Two of these line the eye of a folding drone arm. They are both its bearing and its brake.

- The eye is aluminium, 18 mm wide, with an 8 mm hole right through, chamfered to 8.8 mm at both ends; one bush enters from each side.
- A steel pin of 5.95 mm runs through both and stands still while the arm turns.
- The pair must measure 20 mm over its outer faces.
- One outer face rubs on a steel shoulder of 8.95 mm diameter, the other on an aluminium cheek with a 6 mm hole.
- An adjustable spring squeezes the pair with 1,100 N. Together they should brake the arm with about 2.8 N m.
- In flight the pin presses across the pair with 0.8 kN.
- They run without grease, in spray and dust.
- The drones need 1,600 a year.

A brake that runs dry between steel and aluminium calls for a material that seizes on neither. I saw blanks from 10 mm phenolic cotton laminate plate, so that the layers lie square to the bush's axis, then turn and ream them.

The flange is 13 mm across and 1 mm thick, which brings the pair to 20 mm. The rubbing faces have mean radii of about 3.8 and 5 mm, so 1,100 N brakes with 2.8 N m at a friction coefficient near 0.3. That figure will vary, and the spring's adjustment takes it up. The small shoulder presses hardest: 1,100 N on 34 mm² is 32 MPa. Nearly all of it lies over the eye's chamfered mouth, so the flange carries the squeeze in shear: 1,100 N on 28 mm² is 40 MPa. The laminate takes about 80 MPa across its layers but far less between them, and in rod they run lengthwise, which is why I cut the bush from plate.

The body is 8 mm long, so the two leave 2 mm between them inside the eye. At 8.04 mm it is a press fit, with a 0.4 mm chamfer to start it. I ream the bore to 6.03 mm because pressing closes it towards the pin. Across the pin the pair sees about 8 MPa.

CAD program (CadQuery, mm):

```python
"""Hinge bush. The pin sits in its bore, and the arm is braked by its flange."""

import cadquery as cq

LEAD = 0.4
PIVOT_D = 6
FORK_IN = 10
LUG_OUT = 9
BUSH_D, BUSH_FIT, BUSH_BORE, BUSH_LENGTH, BUSH_FLANGE_D, BUSH_T = 8, 0.04, PIVOT_D + 0.03, 8, 13, FORK_IN - LUG_OUT  # the bore closes to size as the bush is pressed in


def turned(*points):
    """Revolves an outline of (radius, z) about z."""
    return cq.Workplane("XZ").polyline(points).close().revolve(360, (0, 0), (0, 1))


bore, seat, flange = BUSH_BORE / 2, (BUSH_D + BUSH_FIT) / 2, BUSH_FLANGE_D / 2
bush = turned((bore, BUSH_T), (flange, BUSH_T), (flange, 0), (seat, 0), (seat, LEAD - BUSH_LENGTH), (seat - LEAD, -BUSH_LENGTH), (bore, -BUSH_LENGTH))

result = bush
```
